- Roll control flap on the trailing edge of a drone's wing; 20° each way.
- Datum: the hinge axis at the control horn; z along the axis, outboard positive.
- Room along the axis: z = -411 to +683, between end faces that lie 5.7° off square.
- The wing is 17 to 18 mm thick at the hinge, and its trailing edge lies 55 mm behind. Wing skins end 4 mm ahead of the axis; a spar's face stands 10 mm ahead.
- Four bought hinges at z = -332, -40, 291 and 603: knuckle 5 mm across on the axis, shank 4 mm thick reaching 22 mm aft.
- The horn has a 4.8 mm peg, 17 mm aft of the axis, right through the flap.
- Loads: 35 N of air load, 0.9 N m about the hinge; 188 N at the horn if the servo stalls.
- Rain, -30 to +40 °C. 80 a year, one piece for both wings.

The wing's thickness at the hinge changes by only 1 mm over the whole span, so one constant section will do: 17.2 mm at the hinge, 2.2 mm at the trailing edge. That makes a straight bar of about 1,092 mm, which is routed from spruce and painted.

Solid wood needs no ribs or skin and weighs about 0.3 kg. It is also stiff: from the horn to the outer end, 680 mm, the air load twists it by about half a degree.

Ahead of the axis the section narrows to 8.6 mm at a nose 7.5 mm forward, so it turns between the skins and clear of the spar. The ends are cut 5.7° off square with 1.5 mm gaps.

Each hinge gets an 11 mm pocket from the nose to just behind the axis, where its knuckle can swing, and a 4.1 mm bore for the glued shank. A 5 mm hole takes the horn's peg. The section is symmetric top to bottom, so the same piece serves left and right.

The model, in FreeCAD:

```python
"""Aileron, with z along its hinge."""

import math
import FreeCAD as App
import Part
from FreeCAD import Vector

BOND = 0.1  # glue line
SEAM = 0.5  # gap round lids and panels
ROOT_Y = 310
JOINT_Y = 1150
TIP_Y = 2240
WING = [(ROOT_Y, 772, 1240), (TIP_Y, 815, 1048)]  # y, leading edge, trailing edge
SPAN = (JOINT_Y + SEAM, TIP_Y)
SERVO_Y = 1560
NOSE_R = 8.6
HINGES_Y = (1230, 1520, 1850, 2160)
HINGE_AHEAD = 55
END_GAP = 1.5
HINGE_SHANK, HINGE_POCKET, POCKET_DEEP, HINGE_LONG = 4, 11, 3.5, 22
HORN_PEG = (5, 17)

# The hinge runs parallel to the trailing edge
SWEEP = math.atan((WING[0][2] - WING[1][2]) / (TIP_Y - ROOT_Y))


def rod(d, a, b):
    a, b = Vector(*a), Vector(*b)
    return Part.makeCylinder(d / 2, (b - a).Length, a, b - a)


def along_hinge(y):
    """A station's distance from the servo, along the hinge."""
    return (y - SERVO_Y) / math.cos(SWEEP)


def surface_section():
    """Round enough at the nose to turn between the skins' lips"""
    r = NOSE_R
    half = [(-round(0.87 * r, 1), r / 2), (0, r), (HINGE_AHEAD, 1.1)]
    return half + [(x, -y) for x, y in half[::-1]]


def surface_span():
    y0, y1 = SPAN
    return along_hinge(y0 + END_GAP), along_hinge(y1 - END_GAP)


def drilling(d, deep, z):
    """A hole aft from the nose, with a conical bottom."""
    aft = Vector(1, 0, 0)
    hole = Part.makeCylinder(d / 2, deep + 10, Vector(-10, 0, z), aft)
    return hole.fuse(Part.makeCone(d / 2, 0, 0.3 * d, Vector(deep, 0, z), aft))


z0, z1 = surface_span()

# Both ends are slanted by the sweep, square to the wing's span
points = [Vector(x, y, z0 - x * math.tan(SWEEP)) for x, y in surface_section()]
profile = Part.Face(Part.makePolygon(points + points[:1]))
surface = profile.extrude(Vector(0, 0, z1 - z0))

for z in (along_hinge(y) for y in HINGES_Y):
    for d, deep in ((HINGE_POCKET, POCKET_DEEP), (HINGE_SHANK + BOND, HINGE_LONG + 1)):
        surface = surface.cut(drilling(d, deep, z))
surface = surface.cut(rod(HORN_PEG[0], (HORN_PEG[1], -20, 0), (HORN_PEG[1], 20, 0)))

result = surface
Part.show(result)
```
